A press actuator's ram carries tools 330 mm out of its tube, pushing and pulling 100 kN, with 1 kN sideways and 440 kN blows, in belt dust; 120 a year. In mm from the tool face, it holds the tool (95 centring, six M10 on 115), a sealed plug (94.8 rim at 11 to 15, 85 bore behind), an 84.8 disc sliding from 33 to 389, a ball nut (95 across from 401, 126 flange from 594, twelve M8 on 111, 6 pin at 255°, grease hole at 564 and 210°, air flat to 549 at 30°) and a 125 carrier entering to 621. Outside are a 135 bush, a 145 tube with a 136 stop collar at 538, two keys 60 x 19.7 at 135° and 315° from 545, bottoming 65.5 out, 2.5 toward 225°, a 134.9 guide ring from 694 to 724, and the rear stop at 730.

With nut and disc inside, the ram is a tube, turned from 42CrMo4. Its weakest section in a blow lies at the plug's circlip groove, between the tool's threads: 440 kN / 6,200 mm² = 71 N/mm².

The tail is thinner. A 127 mm well clears flange and carrier, and leaves 2.65 mm of wall at the groove for the guide ring's snap ring. At the rear stop 100 kN / 1,080 mm² gives 93 N/mm² there, and the alloy steel keeps a reserve for harder overruns.

The shank is ground, then hard chromed 20 µm thick to 134.95 mm, which leaves 0.05 mm of play in the bush. The 85 mm bore is honed for the plug's O-ring and the disc.

A head of 144.4 mm stands 0.3 mm clear of the tube all round, sinks the keys 6.7 mm deep and lands on the stop collar. A 5 mm hole passes grease to the nut. Air displaced by the screw leaves through a 6 mm hole and a flat on the head.

The model, in CadQuery:

```python
"""Ram."""

import math
import cadquery as cq

STROKE = 330
OVERTRAVEL = 2  # from each end of the stroke to its buffer; the drive's absolute encoder keeps the limits
BUFFER_T = 15
BUFFER_GIVE = 3
EXTENSION = 94
LEAD = 20  # right hand
EDGE = 0.5
LEAD_IN = 1.5
RUNNING_PLAY = 0.1
GUIDE_PLAY, CHROME_T = 0.05, 0.02  # of the ram in bush and bore, over its chrome: it tilts 0.18 mrad at full stroke
PITCH = {3: 0.5, 4: 0.7, 5: 0.8, 6: 1, 8: 1.25, 10: 1.5, 12: 1.75}
TAP_DRILL = {3: 2.5, 4: 3.3, 5: 4.2, 6: 5, 8: 6.8, 10: 8.5, 12: 10.2}
COUNTERBORE = {4: (8, 4.5), 5: (9.5, 5.5), 6: (11, 6.5), 8: (14, 9), 10: (17, 11), 12: (20, 13)}  # diameter, depth
TUBE_L = 669
TUBE_Y = -32
STOP_T = 15
KEYWAY_AT, GUIDE_KEY_OFFSET = 135, 2.5  # one lies under the home switch; their line passes beside the axis, so that the ram goes in one way only
KEYWAY_W, KEYWAY_R = 20, 78  # H9
NIPPLE_AT = 210
RING_SPIGOT = 4
BUSH_L = 80
BUSH_Y = TUBE_Y + RING_SPIGOT
STOP_Y = BUSH_Y + BUSH_L + STOP_T
RAM_D, RAM_Y, RAM_NOSE = 135, -230, 2
RAM_L, RAM_BORE = 730, 85  # its tail passes over the bearing carrier, so that the guides span 286 at full stroke; the bore is honed
RAM_IN, RAM_OUT = -EXTENSION - OVERTRAVEL, STROKE - EXTENSION + OVERTRAVEL
TOOL_CIRCLE, TOOL_HOLES, TOOL_THREAD = 115, 6, 10
TOOL_DEPTH = 20
RECESS_D, RECESS_DEPTH = 95, 8  # H7, centres the tool
CIRCLIP_GROOVE_D = 98.5
CIRCLIP_GROOVE_W = 3.15
PLUG_Z = RECESS_DEPTH + CIRCLIP_GROOVE_W
PLUG_T = 4
PLUG_LEAD = 2
RAM_HEAD_D, RAM_HEAD_Z = 144.4, STOP_Y + RAM_OUT + BUFFER_GIVE - RAM_Y  # carries the keys and the nut's grease port
GUIDE_SEAT_D, GUIDE_L, GUIDE_RELIEF_W = 135, 30, 4  # ground in one holding with the shank
SNAP_RING_Z = RAM_L - 6
SNAP_RING_W = 4
SNAP_GROOVE_D, SNAP_GROOVE_W = 132.3, 2.7
GUIDE_Z = SNAP_RING_Z - GUIDE_L
STOP_EDGE = 0.2  # the broken edge of the tail's landing face
AIR_HOLE_D, AIR_HOLE_Z, AIR_HOLE_AT = 6, RAM_HEAD_Z + 7, 30  # the ram's inside breathes into the housing
AIR_FLAT_R, AIR_FLAT_L = 70, 14  # a flat on the head leads that air to its front
GUIDE_KEY_L, GUIDE_KEY_H, GUIDE_KEY_CORNER = 60, 12, 4.5
GUIDE_KEY_W = KEYWAY_W - 3 * RUNNING_PLAY  # tight in its P9 pocket, and freer in its keyway than the ram in its guides
GUIDE_KEY_SCREW, GUIDE_KEY_SPAN = (6, 12), 20  # in the middle and the front: the plain rear end is the home switch's target
GUIDE_KEY_R = KEYWAY_R - 0.5 - GUIDE_KEY_H
GUIDE_KEY_SETBACK = 7  # from the head's landing face
GUIDE_KEY_Z = RAM_HEAD_Z + GUIDE_KEY_SETBACK + GUIDE_KEY_L / 2
SENSOR_Y = TUBE_Y + TUBE_L
HUB_Z = 5
BEARING_W = 27
BEARINGS = 4
STACK_L = BEARINGS * BEARING_W
RELIEF_DEPTH = 0.5
COVER_T = 21
COVER_SPIGOT = 3
COVER_Y = SENSOR_Y + HUB_Z - COVER_T
BEARING_Y = COVER_Y - COVER_SPIGOT - STACK_L
CARRIER_FLOOR = 15
REAR_BUFFER_Y = BEARING_Y - CARRIER_FLOOR - BUFFER_T
END_RING_T = 3
NUT_D = 95
NUT_L = 210
NUT_FLANGE_D = 126
NUT_FLANGE_T = 20
NUT_CIRCLE, NUT_SCREWS, NUT_SCREW = 111, 12, (8, 35)
NUT_PIN, NUT_PIN_AT, NUT_PIN_DEPTH = (6, 16), 255, 10  # the nut seats only with its grease hole and flat at the ram's holes
NUT_Y = REAR_BUFFER_Y + RAM_IN - NUT_L
NUT_BODY_L = NUT_L - NUT_FLANGE_T
NUT_WELL_D, NUT_WELL_Z = NUT_FLANGE_D + 1, NUT_Y + NUT_BODY_L - RAM_Y  # the bore of the ram's tail
NUT_SEAT_Z, NUT_SEAT_CONE = NUT_Y - END_RING_T - 1 - RAM_Y, 4  # the cone leads the tip disc into the ram
FRONT_BUFFER_Y = NUT_Y - END_RING_T - RAM_OUT - BUFFER_T
SCREW_Y = FRONT_BUFFER_Y + BUFFER_T - 1  # where the track begins: the front wiper never leaves it
GREASE_TURNS = 19.5  # from the track's start: the half turn puts the nut's hole in the middle of a land
GREASE_HOLE_D, GREASE_HOLE_Z = 5, SCREW_Y + LEAD * (GREASE_TURNS + NIPPLE_AT / 360) - RAM_Y


def turn(angle):
    return cq.Location((0, 0, 0), (0, 0, 1), angle)


def radial(z, angle, r):
    """A place on a round piece, with z outward and x forward."""
    return turn(angle) * cq.Location((r, 0, z), (0, 1, 0), 90)


def bolt_circle(d, count, z=0, start=0, forward=False):
    """Places on a circle, facing rearward or forward."""
    place = cq.Location((d / 2, 0, z), (1, 0, 0), 180 if forward else 0)
    return [turn(start + 360 * k / count) * place for k in range(count)]


def nut_holes(z=0):
    return bolt_circle(NUT_CIRCLE, NUT_SCREWS, z)


def nut_pin_hole(z):
    return bolt_circle(NUT_CIRCLE, 1, z, NUT_PIN_AT)[0]


def key_holes(z=0):
    return [cq.Location((x, 0, z)) for x in (0, GUIDE_KEY_SPAN)]


def grip(screw, thickness):
    """What a counterbore leaves under a screw's head."""
    return thickness - COUNTERBORE[screw[0]][1]


def thread_depth(screw, clamped):
    """The tap goes two pitches past the screw's tip."""
    return math.ceil(screw[1] - clamped + 2 * PITCH[screw[0]])


def turned(*points):
    """A turned piece, from the (diameter, z) pairs of half its section."""
    return (
        cq.Workplane("XZ")
        .polyline([(d / 2, z) for d, z in points])
        .close()
        .revolve(360, (0, 0, 0), (0, 1, 0))
    )


def tapped(d, depth):
    """The room of a blind tapped hole below z = 0, drilled three pitches deeper."""
    core, floor = TAP_DRILL[d], depth + 3 * PITCH[d]
    return turned((0, 0), (d, 0), (d, -depth), (core, -depth), (core, -floor), (0, -floor - 0.3 * core))


def placed(tool, *places):
    """Copies of a tool at the given places."""
    return cq.Workplane("XY").pushPoints(places).eachpoint(lambda place: tool.val().moved(place))


KEY_LINE = turn(KEYWAY_AT + 90) * cq.Location((GUIDE_KEY_OFFSET, 0, 0))
KEY_POCKETS = [KEY_LINE * radial(GUIDE_KEY_Z, side, GUIDE_KEY_R) for side in (-90, 90)]

d, plug_seat = RAM_D - GUIDE_PLAY - 2 * CHROME_T, PLUG_Z + PLUG_T
relief, shank_z, seat_z = GUIDE_SEAT_D - 2 * RELIEF_DEPTH, RAM_HEAD_Z - GUIDE_RELIEF_W, GUIDE_Z + GUIDE_RELIEF_W
ram = turned(
    (RECESS_D, EDGE), (RECESS_D + 2 * EDGE, 0), (d - RAM_NOSE, 0), (d, RAM_NOSE), (d, shank_z),
    (relief, shank_z), (relief, RAM_HEAD_Z), (RAM_HEAD_D, RAM_HEAD_Z),
    (RAM_HEAD_D, GUIDE_Z), (relief, GUIDE_Z), (relief, seat_z),
    (GUIDE_SEAT_D, seat_z), (GUIDE_SEAT_D, RAM_L - LEAD_IN), (GUIDE_SEAT_D - 2 * EDGE, RAM_L),
    (NUT_WELL_D + 2 * STOP_EDGE, RAM_L), (NUT_WELL_D, RAM_L - STOP_EDGE), (NUT_WELL_D, NUT_WELL_Z),
    (NUT_D + 2 * EDGE, NUT_WELL_Z), (NUT_D, NUT_WELL_Z - LEAD_IN), (NUT_D, NUT_SEAT_Z), (RAM_BORE + 2 * NUT_SEAT_CONE, NUT_SEAT_Z),
    (RAM_BORE, NUT_SEAT_Z - NUT_SEAT_CONE), (RAM_BORE, plug_seat + PLUG_LEAD), (RAM_BORE + LEAD_IN, plug_seat), (RECESS_D, plug_seat),
)

snap_groove = (
    cq.Workplane("XY", origin=(0, 0, SNAP_RING_Z))
    .circle(SNAP_GROOVE_D / 2 + SNAP_RING_W)
    .circle(SNAP_GROOVE_D / 2)
    .extrude(SNAP_GROOVE_W)
)
circlip_groove = cq.Workplane("XY", origin=(0, 0, RECESS_DEPTH)).circle(CIRCLIP_GROOVE_D / 2).extrude(CIRCLIP_GROOVE_W)
ram = ram.cut(snap_groove).cut(circlip_groove)

tool_hole = tapped(TOOL_THREAD, TOOL_DEPTH)
nut_hole = tapped(NUT_SCREW[0], thread_depth(NUT_SCREW, NUT_FLANGE_T))
pin_hole = cq.Workplane("XY").circle(NUT_PIN[0] / 2).extrude(-NUT_PIN_DEPTH)
ram = (
    ram.cut(placed(tool_hole, *bolt_circle(TOOL_CIRCLE, TOOL_HOLES, forward=True)))
    .cut(placed(nut_hole, *nut_holes(NUT_WELL_Z)))
    .cut(placed(pin_hole, nut_pin_hole(NUT_WELL_Z)))
)

key_pocket = (
    cq.Workplane("XY")
    .rect(GUIDE_KEY_L, GUIDE_KEY_W)
    .extrude(GUIDE_KEY_H)
    .edges("|Z")
    .fillet(GUIDE_KEY_CORNER)
)
key_hole = tapped(GUIDE_KEY_SCREW[0], thread_depth(GUIDE_KEY_SCREW, grip(GUIDE_KEY_SCREW, GUIDE_KEY_H)))
ram = (
    ram.cut(placed(key_pocket, *KEY_POCKETS))
    .cut(placed(key_hole, *[pocket * hole for pocket in KEY_POCKETS for hole in key_holes()]))
)

grease_hole = cq.Workplane("XY").circle(GREASE_HOLE_D / 2).extrude(RAM_D)
air_hole = cq.Workplane("XY").circle(AIR_HOLE_D / 2).extrude(RAM_D)
air_flat = cq.Workplane("XY").box(
    2 * AIR_FLAT_L, RAM_D, RAM_HEAD_D / 2 - AIR_FLAT_R + 1, centered=(True, True, False)
)
ram = (
    ram.cut(placed(grease_hole, radial(GREASE_HOLE_Z, NIPPLE_AT, 0)))
    .cut(placed(air_hole, radial(AIR_HOLE_Z, AIR_HOLE_AT, 0)))
    .cut(placed(air_flat, radial(RAM_HEAD_Z, AIR_HOLE_AT, AIR_FLAT_R)))
)

result = ram
```
